Fitters reach a robot's cables through an opening in its shoulder casting, and this part closes it. The opening is 84 mm wide and 160 mm high; measured from its centre, M6 threads lie 52 mm to each side at heights of −88, 0 and 88 mm, on a flat pad of 128 × 200 mm. A rubber gasket lies between. Motor cables leave through an M16 × 1.5 gland, 24 mm left of the centre and 18 mm above it as seen from outside; its neck is 9 mm long and takes a 3 mm lock nut behind. The inside is held at 0.2 bar against dust and oil mist. Yearly need: 1,500.

A flat plate does this job. At 0.2 bar over an 84 mm span, a 3 mm plate sees roughly 0.6 × 0.02 × 84² / 3² = 9 MPa, so strength is no concern; the thickness keeps the plate flat on its gasket between screws up to 104 mm apart. It also leaves room on the gland's 9 mm neck for the lock nut.

I take 5052 aluminium, which resists corrosion and needs no forming here. Laser cutting makes outline and holes in one pass without a die.

The outline is 124 × 196 mm with 12 mm corners, 2 mm inside the pad all round, and covers the gasket 18 to 20 mm wide. Six 6.6 mm holes take the screws, and one of 16.2 mm takes the gland. Tumbling breaks the edges so that the paint holds on them.

CAD program (CadQuery, mm):

```python
"""Frame cover."""

import cadquery as cq

CLEAR = {3: 3.4, 4: 4.5, 5: 5.5, 6: 6.6, 8: 9, 10: 11, 12: 13.5, 16: 18.5}

FRAME_COVER_SCREWS = [(u, v) for u in (-52, 52) for v in (-88, 0, 88)]
COVER_T = 3
COVER_GLAND_AT = (-24, 18)

result = (
    cq.Workplane("XY")
    .rect(124, 196)
    .extrude(COVER_T)
    .edges("|Z")
    .fillet(12)
    .cut(cq.Workplane("XY").pushPoints(FRAME_COVER_SCREWS).circle(CLEAR[6] / 2).extrude(COVER_T))
    .cut(cq.Workplane("XY").pushPoints([COVER_GLAND_AT]).circle(16.2 / 2).extrude(COVER_T))
)
```
